Seal a flat steel cover, 1,006 × 500 mm, against the frame of an electric bay. Splashes of coolant and dust must stay out, and the cover will be taken off many times.

From the cover's middle, the frame's flat faces begin 485 mm out at the sides and 204 mm up and down; nearer in, the tubes above and below are rounded. Twelve M4 screws pull the cover on: at x 0, ±220 and ±440 on heights ±228, and at x ±493 on height 0. The sheet is only 2 mm thick. The gap when closed is 1.4 mm. One goes into each station, 100 a year.

A 2 mm steel sheet between screws 220 mm apart can't press hard, so solid rubber would leak midway. Soft closed-cell foam, 2 mm thick, closes to the 1.4 mm gap, a squeeze of 30 %.

With nothing to stop them at that gap, screws that are tightened home crush the foam flat round their holes, and after many removals it stays flat. So each screw needs a steel ring 1.4 mm thick, 4.5 mm inside and 8 mm outside, which the cover's designer is asked to bond to the cover. The foam's holes are 8.5 mm wide to clear it.

It is cut in one piece from sheet, without joints at the corners. The outside follows the cover's 1,006 × 500 mm, to which it is bonded, so it comes off with the cover and is not lost.

The opening is 970 × 408 mm and ends exactly where the frame's flat faces begin. That leaves 46 mm of foam above and below and 18 mm at the sides. The twelve 8.5 mm screw holes lie within that band. At the side screws nearly 4 mm of foam remains on the bay's side of the hole, so water in the hole can't creep in under the foam. But these two screws go right through a 5 mm strip into the bay, and water can follow their threads: each needs a sealing washer under its head, which is also asked of the cover's designer.

The foam can't close the frame's four corners by itself. The strips at the sides end at height ±198, and the tubes are flat only from ±204. That leaves a groove 6 mm wide and about 5 mm deep, which leads under the foam into the bay. The frame's designer is asked to fill it with weld along the whole end of each strip, 30 mm, and to have it ground flush before the frame is painted.

The model, in CadQuery, is the foam alone; the steel rings and sealing washers belong to the cover, and the weld to the frame:

```python
"""Rear gasket."""

import cadquery as cq

FOAM_T = 2


def both(*points):
    return [(side * u, v) for u, v in points for side in (1, -1)]


WIDTH = 1270
TOWER = 130
TUBE = 60
TUBE_R = 6
LINER_T = 10
INSIDE = WIDTH / 2 - TOWER
SILL_Z = 165
DECK_RAIL_Z = 621
FLOOR_Z = SILL_Z + TUBE / 2
BAY_TOP = DECK_RAIL_Z - TUBE / 2
BAY_Z, BAY_H = (FLOOR_Z + BAY_TOP) / 2, BAY_TOP - FLOOR_Z
REAR_XS = range(-440, 441, 220)
STOP_D = 8  # steel ring round each screw, on the cover; it stops the squeeze
STRIP_W = 30


def plate(width, height, thickness, radius=2):
    """A flat rectangle with rounded corners, its middle at the origin."""
    return (
        cq.Workplane("XY")
        .box(width, height, thickness, centered=(True, True, False))
        .edges("|Z")
        .fillet(radius)
    )


REAR_W, REAR_H = 2 * INSIDE - 4, BAY_H + 2 * TUBE - 16  # the rear panel
REAR_SCREWS = [(x, z - BAY_Z) for x in REAR_XS for z in (SILL_Z, DECK_RAIL_Z)] + both((INSIDE + LINER_T - STRIP_W + 8, 0))
window = (2 * (INSIDE + LINER_T - STRIP_W), BAY_H + 2 * TUBE_R)

result = (
    plate(REAR_W, REAR_H, FOAM_T)
    .faces(">Z")
    .workplane(origin=(0, 0, 0))
    .pushPoints(REAR_SCREWS)
    .hole(STOP_D + 0.5)
    .cut(plate(*window, FOAM_T, radius=6))
)
```
